- Lower shell of a spraying drone's exchangeable battery; 10,000 a year.
- Datum: centre of the underside. x along the battery's width, heights upward.
- Cells: a bonded block 208 x 76 mm that fills the shell to its top and goes on up into the lid; 3.42 kg.
- Lid: meets the shell at height 133 and is to be joined for good. Outline 226 x 88 mm, corners of 14 mm, wall 2.2 mm, with a step 1.2 mm high inside its edge. At the middle of the back the lid juts out 33 mm over a connector, 84 mm wide, and has no wall along the shell there; the connector, 78 mm wide and fixed to the cells, passes 0.2 mm above the shell's rim and stands about 0.8 mm clear of the lid's walls. The lid bears the handle by which the battery is carried.
- Guides: at each end a fixed rail faces the shell at x = ±113.5, on the centre line. It narrows from 32.7 mm wide at height -4 to 30.5 at 118. The shell must slide down over it and be steered sideways.
- It stands on two feet, 24 mm wide, under its ends.
- Landings of 3 g, drops from the hand, rain; must not feed a fire.

A damaged lithium cell can burn, so the shell is flame-retardant polycarbonate, which is also tough when dropped. It is a deep, plain box moulded with 2.2 mm walls, fed through the middle of its floor so that it fills evenly. The walls lean in by 1.5 mm over the height, to leave the mould.

The inside leaves about 2 to 7 mm round the cells for the bond.

On each end, two upright ribs straddle the guide rail. They thicken from 1.6 mm at height 33 to 3.4 mm at the top, so the gap between them narrows just as the rail does. The battery enters loosely and ends with about 0.2 mm a side.

A tongue 1 mm thick and 1 mm high runs round the top edge and fits the lid's step. It places the lid for ultrasonic welding. It is left out where the lid juts out over the connector and has no wall to meet.

The battery hangs from the weld when carried, and a rim that met the lid flat on flat would have nothing to start the melt: such a weld can't be relied on. So the flat outside the tongue bears a pointed ridge 0.5 mm high and 0.6 mm wide at its foot, wherever the lid has a wall. The tongue is 0.2 mm lower than the lid's step, so that it doesn't touch first.

The weld alone doesn't keep rain out: at the back it leaves a gap 0.2 mm high and 78 mm long between the rim and the connector, and the slit of about 0.8 mm between the connector and the lid leads in past both its ends. So once the lid is welded, a 2 mm bead of neutral-cure silicone closes both. It is laid from below, all round the connector's edge, against the shell and the lid and clear of the contacts, and fills the two corners where all three meet. Beside the lid it is pressed into the slit and wiped flush with the lid's edge, so that the drone's plug still seats. Along the shell it stays proud, and runs on to the outside of the lid's walls, where the weld begins.

The part in CadQuery (millimetres):

```python
"""Battery case. Its underside lies at z = 267: take off 267 to get the brief's heights."""

import cadquery as cq

SIDES = (1, -1)
BATTERY_W = 226
BATTERY_T = 88
BATTERY_LOW = 267
BATTERY_SEAM = 400
BATTERY_TOP = 420
RAIL_W = 30


def drafted(levels, radius=14):
    """A wall through levels (height, inset)."""
    sections = [
        cq.Sketch()
        .rect(BATTERY_W - 2 * by, BATTERY_T - 2 * by)
        .vertices()
        .fillet(radius - by)
        .moved(cq.Location(cq.Vector(0, 0, z)))
        for z, by in levels
    ]
    return cq.Workplane("XY").placeSketch(*sections).loft(ruled=True)


def front_gap(width):
    return cq.Workplane("XY", origin=(0, -BATTERY_T, BATTERY_SEAM)).box(
        width, BATTERY_T, BATTERY_TOP - BATTERY_SEAM, centered=(True, False, False)
    )


# locates the lid for welding
tongue = (
    drafted([(BATTERY_SEAM, 1.2), (BATTERY_SEAM + 1, 1.4)])
    .cut(drafted([(BATTERY_SEAM, 2.2), (BATTERY_SEAM + 1, 2.15)]))
    .cut(front_gap(100))
)

# starts the melt; left out where the lid juts out over the connector
ridge = (
    drafted([(BATTERY_SEAM, 0.3), (BATTERY_SEAM + 0.5, 0.58)])
    .cut(drafted([(BATTERY_SEAM, 0.9), (BATTERY_SEAM + 0.5, 0.62)]))
    .cut(front_gap(84))
)

part = drafted([(BATTERY_LOW, 3.5), (BATTERY_LOW + 2, 1.5), (BATTERY_SEAM, 0)])
for s in SIDES:  # ribs that run on the edges of the rails
    rib = (
        cq.Workplane("XY", origin=(0, s * (RAIL_W / 2 + 2), 300))
        .rect(2 * 116, 2 * 0.8)
        .workplane(offset=BATTERY_SEAM - 300)
        .rect(2 * 117, 2 * 1.7)
        .loft(ruled=True)
    )
    part = part.union(rib)
part = part.cut(drafted([(BATTERY_LOW + 2.2, 4.6), (BATTERY_LOW + 3.1, 3.7), (BATTERY_SEAM, 2.2)]))

result = part.union(tongue).union(ridge)
```
